Where a camera head's wires enter a hollow rolling shaft, this part must seal the shaft, hold the wires in resin and carry their plug, yet come off in the field; 200 are needed a year, for use under 2 m of sewage. From the mounting face and the roll axis (y up, z forward), the shaft's 9 mm mouth runs from z −4.5 to −9.5, the plug's 5.4 mm tail fits from z −9 to −6.5, and M3 threads lie behind the face at (±6.5, 7.5). A 3 mm lead and a 2.6 mm bundle arrive from opposite sides at z 2.45 and 2.25, through clips that begin at x ±11.5, and a tilting servo's flat back comes as close as a plane 10 mm from the axis at y 10, z 25.5, leaning 30° with its lower end toward the face.

The servo leaves little height, so the wires enter from the sides and turn down inside a flat body. It is milled from 6061, with the stem turned, and anodised.

The stem is 8.95 mm in diameter and 9 mm long, so it reaches 4.5 mm into the shaft's mouth. A groove of 7.4 mm at z −7 holds a 7 × 1 O-ring in 0.8 mm of room, a squeeze of 20%. The 5.5 mm bore takes the plug's tail.

The body is 21 mm wide, which leaves 1 mm to each clip. It is 5 mm high over the wires and 2 mm under the two screws. A cross hole of 3.5 mm admits both leads. They end in a well of 15 × 5.5 mm, 4.5 mm deep, which is filled with resin.

With a square lower edge, the servo would pass at 0.5 mm. A 1.2 mm bevel there makes it 1.1 mm.

The part in OpenSCAD (millimetres):

```openscad
/* Gland. The servo's and the camera's leads enter at its sides, out of the servo's way, and are potted in its well; two screws hold it to its mounting face. */

$fn = 96;

CLEAR_3 = 3.4;
GLAND_D = 8.95;
GLAND_L = 9;
GLAND_BORE = 5.5;
GLAND_W = 21;
GLAND_T = 2;
GLAND_TOP = 11.5;
GLAND_R = 2;
GLAND_BOSS = 9;
GLAND_H = 5;
GLAND_BEVEL = 1.2;  // the bevel faces the servo at full down-tilt
GLAND_WELL = 15;
GLAND_WELL_DEPTH = 4.5;
GLAND_WAY = 3.5;
GLAND_SCREWS = [for (x = [-6.5, 6.5]) [x, 7.5]];
GLAND_RING_Z = -7;
GLAND_GROOVE = [7.4, 1.4];
HEAD_CABLE_D = 3;
P_CLIP_T = 1;
P_CLIP_GRIP = 0.1;
LEAD_Z = P_CLIP_T + (HEAD_CABLE_D - P_CLIP_GRIP) / 2;
eps = 0.01;

GLAND_STEM = [[GLAND_D / 2 - 0.3, -GLAND_L], [GLAND_D / 2, 0.3 - GLAND_L], [GLAND_D / 2, eps]];

module span(width, start, end, radius) {
    translate([0, (start + end) / 2])
        offset(r = radius)
            square([width - 2 * radius, abs(end - start) - 2 * radius], center = true);
}

module gland_outline() {
    span(GLAND_W, -GLAND_BOSS / 2, GLAND_TOP, GLAND_R);
}

module gland_well() {
    hull()
        for (side = [-1, 1])
            translate([side * (GLAND_WELL - GLAND_BORE) / 2, 0])
                circle(d = GLAND_BORE);
}

module gland_body() {
    difference() {
        linear_extrude(GLAND_H) gland_outline();
        translate([-GLAND_W / 2 - eps, GLAND_BOSS / 2, GLAND_T])
            cube([GLAND_W + 2 * eps, GLAND_TOP, GLAND_H]);
        translate([0, -GLAND_BOSS / 2, GLAND_H])
            rotate([90, 0, 90])
                linear_extrude(2 * GLAND_W, center = true)
                    circle(GLAND_BEVEL, $fn = 4);
    }
}

module gland_stem() {
    difference() {
        rotate_extrude()
            polygon(concat([[0, -GLAND_L]], GLAND_STEM, [[0, eps]]));
        translate([0, 0, GLAND_RING_Z])
            linear_extrude(GLAND_GROOVE[1], center = true)
                difference() {
                    circle(GLAND_D);
                    circle(d = GLAND_GROOVE[0]);
                }
    }
}

module gland() {
    difference() {
        union() {
            gland_body();
            gland_stem();
        }
        translate([0, 0, GLAND_H - GLAND_WELL_DEPTH])
            linear_extrude(GLAND_WELL_DEPTH + eps) gland_well();
        translate([0, 0, -GLAND_L - eps])
            cylinder(d = GLAND_BORE, h = GLAND_L + GLAND_H - GLAND_WELL_DEPTH + 2 * eps);
        translate([0, 0, LEAD_Z])
            rotate([0, 90, 0])
                cylinder(d = GLAND_WAY, h = GLAND_W + 2 * eps, center = true);
        for (place = GLAND_SCREWS)
            translate([place[0], place[1], -eps])
                cylinder(d = CLEAR_3, h = GLAND_T + 2 * eps);
    }
}

gland();
```
